This cover closes the lower end of a gripper's air cylinder and stops its piston. Datum is the face in the body on which it seats, z up into the cylinder.

The cylinder's mouth is 40.8 mm across up to z 4.2, where it starts to narrow to the 40 mm bore. M4 threads lie on a 26.5 mm radius at 30, 150 and 270°. The robot's plate is 4 mm below the datum, and nothing may touch it. The piston's underside, which has an 11 mm hole in its middle, must land at z 4.5. Air enters through a 2 mm drilling in the mouth's wall at 358°, z 2, and must lift the piston from its stop. Some users feed air from the plate instead, through an M3 port on the axis; for all others an M3 x 4 set screw with thread sealant closes it.

Seal with the stock O-ring 41 x 1.78. Pressure is up to 8 bar, about 1,280 N over the seal, and the piston lands with up to 915 N. We build 500 a year, and the fitter should not have to mind which way round it goes.

About 1,280 N on three M4 screws is 430 N each, so a thin plate will do. I use 7075, milled and anodised. The plate is 3.8 mm thick and stays 0.2 mm off the robot's plate. Its outline is a 48 mm disc with an ear at each screw, and the screws are countersunk.

A 40.72 mm spigot centres the cover in the mouth. At its foot a groove 1.35 mm deep squeezes the 1.78 mm O-ring against the body. The spigot is 4 mm high, and a 20 mm pad on it rises to z 4.5, so the piston lands on the pad alone.

Air must get under a piston that rests there. Three airways, 4 mm wide, run from the middle through pad and spigot to the wall. They are 120° apart like the screws, so one always meets the drilling. They also join at the M3 port in the centre.

The model, in FreeCAD:

```python
"""Base cover. z = 0 is the face that seats in the body."""

from math import acos, cos, radians, sin

import FreeCAD as App
import Part
from FreeCAD import Vector

JAW_ANGLES = (270, 30, 150)
LEAD_IN = 0.5
CLEARANCE_HOLE = {3: 3.4, 4: 4.5, 5: 5.5}
BORE_D = 40
BORE_LEAD = (0.4, 1.1)
MOUTH_D = BORE_D + 2 * BORE_LEAD[0]
PORTS = ((298, 28.5), (358, 6))  # angle, and height above the robot's plate (4 mm more than z), of the closing and the opening port, M5
BASE_T = 3.8
BASE_D = 48
BASE_SCREW_R = 26.5
EAR_R = 5.5
SINK_D = 9.2
SPIGOT_D, SPIGOT_H, PAD_D, PAD_H = MOUTH_D - 0.08, 4, 20, 0.5
BASE_GROOVE_D = 45.2
BASE_GROOVE_DEPTH = 1.35
AIRWAY_W, AIRWAY_Z = 4, 1


def polar(r, angle, y=0):
    """The point r out along an angle, and y to the left of that line."""
    a = radians(angle)
    return Vector(r * cos(a) - y * sin(a), r * sin(a) + y * cos(a), 0)


def circles(shape, d, z):
    """The round edges of one diameter at one height."""
    return [e for e in shape.Edges if isinstance(e.Curve, Part.Circle) and abs(e.Curve.Radius - d / 2) < 1e-4 and abs(e.Curve.Center.z - z) < 1e-4]


def base_outline(gap=0):
    """The base cover's outline: a disc with an ear under each jaw."""
    disc, ear = BASE_D / 2 + gap, EAR_R + gap
    lean = acos((disc - ear) / BASE_SCREW_R)
    edges = []
    for a in JAW_ANGLES:
        on_ear = [polar(BASE_SCREW_R + ear * cos(lean), a, way * ear * sin(lean)) for way in (-1, 1)]
        on_disc = [polar(disc * cos(lean), a + turn, way * disc * sin(lean)) for turn, way in ((0, -1), (0, 1), (120, -1))]
        edges += [
            Part.LineSegment(on_disc[0], on_ear[0]).toShape(),
            Part.Arc(on_ear[0], polar(BASE_SCREW_R + ear, a), on_ear[1]).toShape(),
            Part.LineSegment(on_ear[1], on_disc[1]).toShape(),
            Part.Arc(on_disc[1], polar(disc, a + 60), on_disc[2]).toShape(),
        ]
    return Part.Face(Part.Wire(edges))


cover = base_outline().extrude(Vector(0, 0, -BASE_T))
groove_base = Vector(0, 0, -BASE_GROOVE_DEPTH)
groove = Part.makeCylinder(BASE_GROOVE_D / 2, BASE_GROOVE_DEPTH, groove_base)
groove = groove.cut(Part.makeCylinder(SPIGOT_D / 2, BASE_GROOVE_DEPTH, groove_base))
cover = cover.cut(groove)
spigot = Part.makeCylinder(SPIGOT_D / 2, SPIGOT_H)
pad = Part.makeCylinder(PAD_D / 2, SPIGOT_H + PAD_H)
cover = cover.fuse([spigot, pad]).removeSplitter()
cover = cover.makeChamfer(LEAD_IN, circles(cover, SPIGOT_D, SPIGOT_H))

# Three airways, so that one meets the opening port whichever way the cover goes in
airway = Part.makeBox(BORE_D, AIRWAY_W, SPIGOT_H, Vector(0, -AIRWAY_W / 2, AIRWAY_Z))
airways = [airway.rotated(Vector(0, 0, 0), Vector(0, 0, 1), PORTS[1][0] + turn) for turn in (0, 120, 240)]
cover = cover.cut(airways[0].multiFuse(airways[1:]).removeSplitter())

for angle in JAW_ANGLES:
    foot = polar(BASE_SCREW_R, angle) + Vector(0, 0, -BASE_T)
    cover = cover.cut(Part.makeCylinder(CLEARANCE_HOLE[4] / 2, BASE_T + 1, foot))
    cover = cover.cut(Part.makeCone(SINK_D / 2, 0, SINK_D / 2, foot))  # 90 degree countersink

# the hoseless opening port, M3
cover = cover.cut(Part.makeCylinder(3 / 2, BASE_T + SPIGOT_H + PAD_H + 2, Vector(0, 0, -BASE_T - 1)))

result = cover.removeSplitter()
Part.show(result)
```
